The lifting drive of a toy robot starts with a worm on a motor shaft. It must turn a wheel at 18:1 and hold the raised load when the current is off.

Heights are from the motor's front face. The boss ends at 1.6 mm, the 2 mm shaft at 9 mm, and the housing's roof is at 10.5 mm. The wheel's axis crosses at right angles, 6.2 mm up and 8.66 mm from the shaft's axis. The wheel is nylon with 18 straight teeth, module 0.6, 20° pressure angle and a profile shift of −0.4; it is 3 mm wide.

A clutch further on limits the thrust on the worm to about 1.3 N. The motor runs at about 7,500 rpm for some 2 s at a time, in grease with a friction of about 0.15. We build 200,000 robots a year, each with one worm.

18:1 on an 18-tooth wheel means a single thread, with a lead of π × 0.6 = 1.885 mm. On a pitch diameter of 7 mm the lead angle is 4.9°. Friction of 0.15 corresponds to 8.5°, so the wheel cannot drive the worm back.

The thread is 7.96 mm across its tips and 5.5 mm at the root, which leaves clearance to the wheel at both. The worm is 8 mm long and stands from 1.9 to 9.9 mm, so the wheel meets it near its middle. Both ends taper over 1.1 mm, so the thread runs out without a thin, sharp end.

Acetal slides well on nylon. The mould parts along the worm's axis, and a pin cores the 1.95 mm bore. That presses onto the shaft over 7.1 mm, ample for a thrust of 1.3 N.

The model, in CadQuery:

```python
"""Worm. Single start, right-handed, on the motor's axis. z = 0 is its lower end, 1.9 mm above the motor's front face."""

import math
import cadquery as cq

PIN = 2
MODULE = 0.6
BACKLASH = 0.07
WORM_D = 7
WORM_L = 8


lead, root, tip = math.pi * MODULE, WORM_D / 2 - 1.25 * MODULE, WORM_D / 2 + 0.8 * MODULE
half = lambda r: lead / 4 + BACKLASH / 2 + (r - WORM_D / 2) * math.tan(math.radians(20))
section = [(r, s * half(r)) for r, s in ((root, -1), (tip + 0.1, -1), (tip + 0.1, 1), (root, 1))]
helix = cq.Wire.makeHelix(lead, lead, WORM_D / 2)
turn = cq.Workplane("XZ").polyline(section).close().sweep(helix, isFrenet=True, clean=False).val()

blank = (
    cq.Workplane("YZ")
    .polyline([(0, 0), (root - 0.1, 0), (tip, 1.1), (tip, WORM_L - 1.1), (root - 0.1, WORM_L), (0, WORM_L)])
    .close()
    .revolve(360, (0, 0, 0), (0, 1, 0))
)
threaded = blank.val().cut(*(turn.moved(cq.Location((0, 0, k * lead))) for k in range(-1, 5)))
bore = cq.Workplane("XY").circle((PIN - 0.05) / 2).extrude(WORM_L)
worm = cq.Workplane(obj=threaded).cut(bore, clean=False)

result = worm
```
